To rack a breaker into its cradle, a gear on the right side plate swings a drive pin through an upright slot. Angles run anticlockwise from the rear, seen from outside.
- Turns on a riveted stud: journal 15.9 mm, head 20 mm across and 2 mm thick, its underside 5.6 mm off the plate.
- Driven by a toothed sector directly below: part of a 40-tooth wheel, module 4, 20°, 6 mm thick, axis 140 mm away. At the start a gap between its teeth points straight up.
- Drive pin: 15 mm, with a 10.05 mm shank, 30 mm from the axis. It starts at 15° and ends at 148°.
- Pin load up to 1.6 kN, acting up to 12 mm outside the gear.
- Along the axis: a washer keeps the gear 2 mm off the plate, and a guide passes over its lower part, from 24 mm below the axis down, 9 mm off the plate. Nothing may touch the guide, the stud's head included.
- Greased, slow, hand-cranked. Yearly need: 1,500.

The 140 mm centre distance and the sector's 80 mm pitch radius leave 60 mm, so a full gear would have 30 teeth of module 4. It turns only 133°, or 11.1 teeth. I cut 14 teeth, from 126° to 282°, and leave the rest a plain disc.

At 1.6 kN on the pin the teeth see 1.6 x 30 / 60 = 0.8 kN. Bending stress is 800 / (6 x 4 x 0.36) = 93 MPa, low for S355, so the teeth stay unhardened. Hand speed doesn't need hobbed flanks either: the laser cuts them, with 0.4 mm of backlash in the pair.

The gear is 6 mm thick and ends 8 mm off the plate, 1 mm under the guide. The stud's head would clear the guide even on top, by 24 - 10 = 14 mm. But its underside stands only 5.6 mm off the plate, so it sinks into a recess 22 mm across and 2.5 mm deep, whose floor is at 5.5 mm. The 16 mm bore and the pin's 10 mm hole are reamed; the pin is a press fit.

The model, in FreeCAD:

```python
"""Right racking gear, about its own axis: x to the rear, y up, z outward from its inner face, which is 2 mm off the plate."""

from math import acos, cos, degrees, pi, radians, sin, tan

import FreeCAD as App
import Part
from FreeCAD import Vector


def polar(centre, radius, angle):
    return centre + Vector(radius * cos(radians(angle)), radius * sin(radians(angle)), 0)


O = Vector(0, 0, 0)
Z = Vector(0, 0, 1)
MODULE = 4
SECTOR_TEETH = 40
GEAR_TEETH = 30
GEAR_T = 6
CROSS_SHAFT = Vector(120, 52, 0)
GEAR = CROSS_SHAFT + Vector(0, MODULE * (SECTOR_TEETH + GEAR_TEETH) / 2, 0)
DRIVE_PIN = polar(GEAR, 30, 15)
GEAR_BORE, GEAR_RECESS, GEAR_RECESS_DEPTH = 16, 22, 2.5
FIRST_TOOTH = 126


def teeth(count, first, number):
    """Involute teeth of a wheel with count teeth, from the angle first onward, with 0.4 of backlash in the pair."""
    pitch_r = MODULE * count / 2
    base, root, tip = pitch_r * cos(radians(20)), pitch_r - 1.25 * MODULE, pitch_r + MODULE

    def half(radius):
        pressure = acos(min(base / radius, 1))
        return degrees((pi * MODULE / 2 - 0.2) / (2 * pitch_r) + tan(radians(20)) - radians(20) - tan(pressure) + pressure)

    edges = []
    last = O
    for k in range(number):
        mid = first + 360 * k / count
        up, down = ([polar(O, r, mid + s * half(r)) for r in (root, pitch_r, tip)] for s in (-1, 1))
        edges += [
            Part.LineSegment(last, up[0]).toShape(),
            Part.Arc(*up).toShape(),
            Part.LineSegment(up[2], down[2]).toShape(),
            Part.Arc(*down[::-1]).toShape(),
        ]
        last = down[0]
    edges.append(Part.LineSegment(last, O).toShape())
    return Part.Face(Part.Wire(edges))


# The seam of the disc lies inside the first tooth
disc = Part.makeCylinder((MODULE * (GEAR_TEETH - 2.5) + 0.2) / 2, GEAR_T).rotated(O, Z, FIRST_TOOTH)
gear = disc.fuse(teeth(GEAR_TEETH, FIRST_TOOTH, 14).extrude(Z * GEAR_T)).removeSplitter()

gear = gear.cut(Part.makeCylinder(GEAR_BORE / 2, GEAR_T))
gear = gear.cut(Part.makeCylinder(10 / 2, GEAR_T, DRIVE_PIN - GEAR))
gear = gear.cut(Part.makeCylinder(GEAR_RECESS / 2, GEAR_RECESS_DEPTH, Vector(0, 0, GEAR_T - GEAR_RECESS_DEPTH)))

result = gear
Part.show(result)
```
